Design the end piece of a spring balancer: a steel tube with two compression springs inside and a pull rod that comes out through this end.

Taking the tube's end face as datum:
- The tube is 70 mm outside, with an M67x1.5 thread 10 mm deep.
- The springs' seat must lie 10 mm inside. The outer spring is 63 mm outside and 46 mm inside.
- The springs push outward with up to 5.1 kN.
- The rod is 11.94 mm in diameter, ground steel, and slides up to 87 mm. At full stroke its 20 mm shoulder lands on the seat.
- The rod's eye comes to within 8 mm of the datum outside.
- The tube is greased for life, and the rod must run without further care.
- The piece is fitted with the springs held back by a press.

Volume: 25 a year.

The piece is a plug, a spring seat and a rod guide at once. In steel it would need a separate bush for the rod. Turned from phosphor bronze it is its own bearing, which saves a part and a fit.

A 10 mm plug screws into the tube and puts the spring seat where it has to be. Behind the flange the thread is relieved for 3 mm, so the flange pulls up flat. Nearly 6 mm of full thread remains; 5.1 kN over roughly 600 mm² is under 10 MPa in shear.

The flange is 70 mm across, flush with the tube, and 5 mm thick, which leaves 3 mm to the rod's eye. The 12 mm bore gives the rod 0.06 mm of play over a 15 mm long guide, with chamfered ends. Two 5 mm blind holes in the outer face, 40 mm apart, take a pin spanner, since there is no room for a hexagon.

The part in build123d (millimetres):

```python
"""Balancer nose. The tube's end face, the brief's datum, lies at z = -287; +z runs into the tube."""

import math
from build123d import *

DRILL_POINT = 140
CAN_D = 70
CAN_M = 67
CAN_TOP = 24
CAN_L = 263
PLUG_L = 10
PLUG_FLANGE = 5
ROD_D = 12
ADD = Mode.ADD
CUT = Mode.SUBTRACT
CENTRE = [(0, 0)]


def polar(radius, angle):
    return (radius * math.cos(math.radians(angle)), radius * math.sin(math.radians(angle)))


def ring_of(radius, count, start=0):
    return [polar(radius, start + k * 360 / count) for k in range(count)]


def polygon(points):
    return Face(Wire.make_polygon(points))


def half_section(profile):
    """Corners (diameter, z) or (diameter, z, chamfer) of a turned piece, as points (radius, z)."""
    points, section = [Vector(p[0] / 2, p[1]) for p in profile], []
    for k, (corner, here) in enumerate(zip(profile, points)):
        ends = [here + (points[j % len(points)] - here).normalized() * corner[2] for j in (k - 1, k + 1)] if len(corner) > 2 else [here]
        section += [(p.X, p.Y) for p in ends]
    return section


def turn(profile, at=Plane.XY, mode=ADD):
    revolve(at * polygon([(r, 0, z) for r, z in half_section(profile)]), Axis(at.origin, at.z_dir), mode=mode)


def holes(profile, at, spots):
    with Locations(at), Locations(*spots):
        add(Solid.revolve(polygon([(r, 0, z) for r, z in half_section(profile)]), 360, Axis.Z), mode=CUT)


def drill_tip(d):
    return d / 2 / math.tan(math.radians(DRILL_POINT / 2))


def drilled(d, depth, at, spots=CENTRE):
    holes([(0, 0), (d, 0), (d, -depth), (0, -depth - drill_tip(d))], at, spots)


def flipped(plane):
    return Plane(plane.origin, x_dir=plane.x_dir, z_dir=-plane.z_dir)


CAN_END = -CAN_TOP - CAN_L
SPRING_SEAT = CAN_END + PLUG_L
RELIEF = 3


def plug_thread(face, way):
    """The thread of a cap whose flange bears at this z, with its relief."""
    return [(CAN_M - 2.4, face), (CAN_M - 2.4, face + way * RELIEF), (CAN_M, face + way * RELIEF), (CAN_M, face + way * PLUG_L, 1.2)]


CAN_NOSE = [(ROD_D, CAN_END - PLUG_FLANGE, 0.5), (CAN_D, CAN_END - PLUG_FLANGE, 1), (CAN_D, CAN_END), *plug_thread(CAN_END, 1), (ROD_D, SPRING_SEAT, 0.5)]
NOSE_PIN_HOLES = ring_of(20, 2)  # for a pin spanner

with BuildPart() as nose:
    turn(CAN_NOSE)
    drilled(5, 5, flipped(Plane.XY.offset(CAN_END - PLUG_FLANGE)), NOSE_PIN_HOLES)

result = nose.part
```
